Hot air from the carrier's radiator must not creep back round it to the intake. Design the partition that prevents this; 40 a year.

The radiator is 580 mm wide and 132 high and stands on a flat plate 680 mm wide, beyond which the deck lies 7.6 mm lower. Heights are from that plate, widths from the centre plane. Above and around it sits a 3 mm mild steel cowl, to which the partition belongs: inner side faces at ±353, roof underside at 144.4. Between them runs a 45° chamfer, from 90 up the side to 299 out on the roof.

The cowl lifts straight up for service while the radiator stays where it is. The fans move 0.24 m³/s, and the cowl's openings measure 0.051 m² each way. The parts shake against each other on rough ground.

The partition fills the space between radiator and cowl but has to lift away with the cowl. So it is an arch, open at the bottom, which passes over the radiator from above.

I laser-cut it from 3 mm S235, the same as the cowl, so that it can be welded in and coated with it. The outer edge follows the cowl's inside, 706 mm wide with both corners cut at 45°.

The gap to the radiator and to the plate below is 4 mm all round, and over the radiator a strip of foam shuts it. The rest leaks, with the deeper gaps beyond the plate, through about 1,760 mm², some 3 % of the cowl's openings.

The gap has to keep the parts from touching as they shake. The play in the screw holes of cowl, plate and radiator can take up 1.1 mm of it. A gap of 1.5 mm would leave 0.4 mm, which is less than a bent and welded cowl varies; 4 mm leaves 2.9 mm.

The foam is soft, 6 mm thick and 20 wide, and is stuck along the whole of the radiator's top, where the baffle comes down on it and squeezes it by a third. I ask this strip of the radiator's designer: without it the leak would be about 4,080 mm², or 8 % of the openings.

The opening is thus 588 mm wide. Over the radiator a strip of 8 mm remains, which is slender by itself but is held by the cowl's roof along its whole length.

The model, in CadQuery:

```python
"""Baffle. Shuts the cowl round the radiator, so that the fans draw only fresh air.

Drawn flat: x runs across from the centre plane, y up from the ground. The plate under the radiator lies at y = 649.6.
"""

import cadquery as cq

HULL_U = 350
LID_T = 8
RIM_Z = 634
LID_Z = RIM_Z + LID_T
SMALL_LIMITER = (6.4, 12, 1.6)
SKIN_T, SKIN_R, SKIN_GAP = 3, 3, 3
SKIN_U = HULL_U + SKIN_GAP + SKIN_T
COWL_Z = 797
COWL_CHAMFER = 56
BAFFLE_GAP = 4  # for play, tolerances and shaking; a foam strip on the radiator's top shuts it there
HATCH = (336, 680, 6)
HATCH_Z = LID_Z + SMALL_LIMITER[2] + HATCH[2]
UNITS = {"Radiator": (56, 580, 132)}

(_, width, high), wall, roof = UNITS["Radiator"], SKIN_U - SKIN_T, COWL_Z - SKIN_T
sill, jamb, lintel, corner = HATCH_Z + BAFFLE_GAP, width / 2 + BAFFLE_GAP, HATCH_Z + high + BAFFLE_GAP, COWL_CHAMFER - SKIN_T * (2 - 2 ** 0.5)

opening = (
    cq.Workplane("XY", origin=(0, sill, 0))
    .box(2 * jamb, lintel - sill, SKIN_T, centered=(True, False, False))
    .edges("|Z and >Y")
    .fillet(BAFFLE_GAP)
)

baffle = (
    cq.Workplane("XY")
    .polyline([
        (-wall, sill),
        (wall, sill),
        (wall, roof - corner),
        (wall - corner, roof),
        (corner - wall, roof),
        (-wall, roof - corner),
    ])
    .close()
    .extrude(SKIN_T)
    .edges("|Z and (not <Y)")
    .fillet(SKIN_R)
    .cut(opening)
)

result = baffle
```
